A robot's elbow motor drives its hollow reducer through one pair of spur gears, and this is the large gear; 400 are made a year. Take the end face of the reducer's input shaft as datum: the shaft has a Ø84 flange, a Ø54 bore that must stay open for a cable sleeve, and six M5 threads, 10 mm deep, on Ø70. The hardened pinion has 24 teeth of module 1.5, reaches from 4 mm below the datum to 14 above, and turns 90 mm from the shaft's axis; the gear runs in grease at up to 1,041 rpm, passes 51 N m at peak, and has a casting wall 19 mm above the datum, from which two bosses for the motor's screws hang over the gear's rim, down to 15.5 mm above the datum.

Centre distance, module and pinion fix the teeth: 2 × 90 / 1.5 − 24 = 96, on a pitch circle of Ø144.

At peak each tooth carries 51 / 0.072 = 708 N. On a 16 mm face that is about 67 MPa at the root. Case-hardened 16MnCr5 is chosen for the flanks, which must outlast a hardened pinion. The teeth are hobbed, then hardened and left unground, so each is cut 0.08 mm thin to allow for distortion. Only the Ø84 recess is ground, wall and floor, since it centres and seats the gear.

- **Centring:** a recess of Ø84, 3 mm deep, fits over the shaft's flange, so the screws only clamp.
- **Width:** the face runs from 3 below the datum to 13 above, within the pinion's length at both ends and 2.5 short of the bosses.
- **Screws:** their heads sink 5.5 mm and stay clear of the wall. Under each, 7.5 mm of steel is clamped.
- **Middle:** the bore continues the shaft's Ø54.

The model, in build123d:

```python
"""Elbow gear wheel. z = 0 is its recessed end face, 3 mm below the datum (the shaft's end face); INPUT_END and WHEEL_Z are heights above the reducer's seat."""

import math
from collections import namedtuple
from build123d import *

CLEAR = {3: 3.4, 4: 4.5, 5: 5.5, 6: 6.6, 8: 9, 10: 11, 12: 13.5}
COUNTERBORE = {4: 8, 5: 10, 6: 11, 8: 14, 10: 17.5, 12: 26}
INPUT_END = 43
INPUT_BORE = 54
INPUT_FLANGE = 84
INPUT_CIRCLE = 70
WHEEL_Z, WHEEL_WIDTH, WHEEL_SINK = 40, 16, 5.5
Spur = namedtuple("Spur", "module pinion wheel hub")
SPUR_ELBOW = Spur(1.5, 24, 96, 32)
BACKLASH = 0.08
UP = (Align.CENTER, Align.CENTER, Align.MIN)
Threads = namedtuple("Threads", "face points size depth through pitch", defaults=[False, None])  # face: z points out of the metal


def polar(r, angle, centre=(0, 0)):
    return centre[0] + r * math.cos(math.radians(angle)), centre[1] + r * math.sin(math.radians(angle))


def circle_of(diameter, angles, centre=(0, 0)):
    return [polar(diameter / 2, a, centre) for a in angles]


def evenly(count, start=0):
    return [start + k * 360 / count for k in range(count)]


def turned(profile):
    """A solid of revolution about z from (r, z) points; a third number rounds that corner."""
    with BuildPart() as part:
        with BuildSketch(Plane.XZ) as sketch:
            Polygon(*(point[:2] for point in profile), align=None)
            for r, z, radius in (point for point in profile if len(point) == 3):
                fillet(sketch.vertices().sort_by_distance((r, z, 0))[0], radius)
        revolve(axis=Axis.Z)
    return part.part


def rod(d, z0, z1, mode=Mode.ADD):
    with Locations((0, 0, min(z0, z1))):
        Cylinder(d / 2, abs(z1 - z0), align=UP, mode=mode)


def bore(d, z0, z1):
    rod(d, z0, z1, Mode.SUBTRACT)


def holes(points, d, z0, z1):
    with Locations(*points):
        bore(d, z0, z1)


Z = Vector(0, 0, 1)
INPUT_THREADS = Threads(Pos(0, 0, INPUT_END), circle_of(INPUT_CIRCLE, evenly(6)), 5, 10)


def gear_outline(module, teeth, backlash=BACKLASH, addendum=1, dedendum=1.25):
    """Involute teeth of 20 degrees, the first on the x axis. Their flanks stay as hobbed, with backlash for the hardening"""
    pitch = module * teeth / 2
    base, root, tip = pitch * math.cos(math.radians(20)), pitch - dedendum * module, pitch + addendum * module

    def half(r):
        roll = math.acos(min(1, base / r))
        return math.degrees((math.pi * module - 2 * backlash) / (4 * pitch) + math.tan(math.radians(20)) - math.radians(20) - math.tan(roll) + roll)

    start = max(base, root)
    radii = (start, (2 * start + tip) / 3, tip)
    with BuildLine() as tooth:
        for way in (1, -1):
            ThreePointArc(*(polar(r, way * half(r)) for r in radii))
            if start > root:
                Line(*(polar(r, way * half(start)) for r in (root, start)))
        ThreePointArc(*(polar(tip, way * half(tip)) for way in (-1, 0, 1)))
        ThreePointArc(*(polar(root, a) for a in (half(start), 180 / teeth, 360 / teeth - half(start))))
    return Face(Wire([Rot(0, 0, a) * edge for a in evenly(teeth) for edge in tooth.edges()]))


def wheel_bore():
    r, deep = INPUT_FLANGE / 2, INPUT_END - WHEEL_Z
    return [(r + 0.5, 0), (r, 0.5), (r, deep), (INPUT_BORE / 2, deep), (INPUT_BORE / 2, WHEEL_WIDTH)]


spur = SPUR_ELBOW

with BuildPart() as wheel:
    extrude(gear_outline(spur.module, spur.wheel), amount=WHEEL_WIDTH, dir=Z)
    add(turned([(0, 0), *wheel_bore(), (0, WHEEL_WIDTH)]), mode=Mode.SUBTRACT)
    holes(INPUT_THREADS.points, CLEAR[INPUT_THREADS.size], 0, WHEEL_WIDTH)
    holes(INPUT_THREADS.points, COUNTERBORE[INPUT_THREADS.size], WHEEL_WIDTH - WHEEL_SINK, WHEEL_WIDTH)

result = wheel.part
```
